A small brushed motor drives a toy's gear train through this pinion.
- Motor shaft: 2 mm, with a flat 0.6 mm from its axis.
- Mating gear: acetal, 28 teeth, module 0.5, pressure angle 20°, shifted in by 0.3, axis 9 mm away. Its teeth are 2.1 mm wide and begin 0.7 mm above the pinion's lower face.
- The reduction is to be 3.5.
- A ledge of the case, 0.4 mm below, catches the pinion if it works down the shaft.
- 5,500 rpm at 1 mN·m, a little over 2 mN·m when stalled.
- Noise counts, as the toy also speaks.
- 100,000 a year.

A ratio of 3.5 against 28 teeth leaves 8 teeth, and at module 0.5 there is hardly any pinion left round a 2 mm shaft. Shifting the teeth out by 0.3 modules, which the mating gear allows for, lifts the root to 3.1 mm across. The wall over the bore is then 0.56 mm, where unshifted teeth would leave 0.41.

So thin a wall can't take a hard press: 0.08 mm of interference would stretch it by 4%. I make the bore D-shaped and only 0.02 mm tight. The flat carries the torque, and the case's ledge keeps the pinion in mesh should it creep.

It is moulded in nylon, which runs quietly on acetal. The load is small, 1 mN·m at a 2 mm radius, or 0.5 N. A height of 4 mm covers the mating teeth with room at both ends, even after a creep of 0.4 mm.

The part in CadQuery (millimetres):

```python
"""Motor pinion."""

import math
import cadquery as cq

LEAD_IN = 0.15


def polar(radius, angle):
    return (radius * math.cos(math.radians(angle)), radius * math.sin(math.radians(angle)))


MODULE, PRESSURE_ANGLE, BACKLASH, SHIFT = 0.5, 20, 0.1, 0.3  # pinions are shifted out, wheels in
MOTOR_PINION = 8
PINION_W = 4
MOTOR_SHAFT = (2, 9.4)
SHAFT_FLAT = 0.6


def bore(d, z0, z1, lead=LEAD_IN):
    """A through hole with a lead-in at each end."""
    r = d / 2
    profile = [(0, z0 - lead), (r + 2 * lead, z0 - lead), (r, z0 + lead), (r, z1 - lead), (r + 2 * lead, z1 + lead), (0, z1 + lead)]
    return cq.Workplane("XZ").polyline(profile).close().revolve(360, (0, 0), (0, 1))


def flank(count, shift, module, addendum=1.0):
    """Radius and half angle of an involute tooth at its root, base, middle and tip."""
    pressure, pitch = math.radians(PRESSURE_ANGLE), module * count / 2
    base, root, tip = pitch * math.cos(pressure), pitch + module * (shift - 1.2), pitch + module * (shift + addendum)
    at_base = (math.pi / 2 + 2 * shift * math.tan(pressure)) / count - BACKLASH / (4 * pitch) + math.tan(pressure) - pressure
    start = max(base, root + 0.1)
    rolls = [(r, math.acos(min(base / r, 1))) for r in (root, start, (start + tip) / 2, tip)]
    return [(r, math.degrees(at_base - math.tan(a) + a)) for r, a in rolls]


def toothed(points, count):
    """The outline of a gear with a tooth on +x, from the points of one flank."""
    outline = cq.Workplane("XY")
    for k in range(count):
        up, down = ([polar(r, 360 * k / count + s * a) for r, a in points] for s in (-1, 1))
        outline = outline.lineTo(*up[0]) if k else outline.moveTo(*up[0])
        outline = (
            outline.lineTo(*up[1])
            .threePointArc(up[2], up[3])
            .lineTo(*down[3])
            .threePointArc(down[2], down[1])
            .lineTo(*down[0])
        )
    return outline.close()


def beside_flat(z0, z1):
    """What is ground off the motor's shaft."""
    return cq.Workplane("XY", origin=(SHAFT_FLAT, -2, z0)).box(2 - SHAFT_FLAT, 4, z1 - z0, centered=False)


# the finest pinions are topped, so that their tips keep a land
pinion = toothed(flank(MOTOR_PINION, SHIFT, MODULE, addendum=0.9), MOTOR_PINION).extrude(PINION_W)

result = pinion.cut(bore(MOTOR_SHAFT[0] - 0.02, 0, PINION_W).cut(beside_flat(-1, PINION_W + 1)))
```
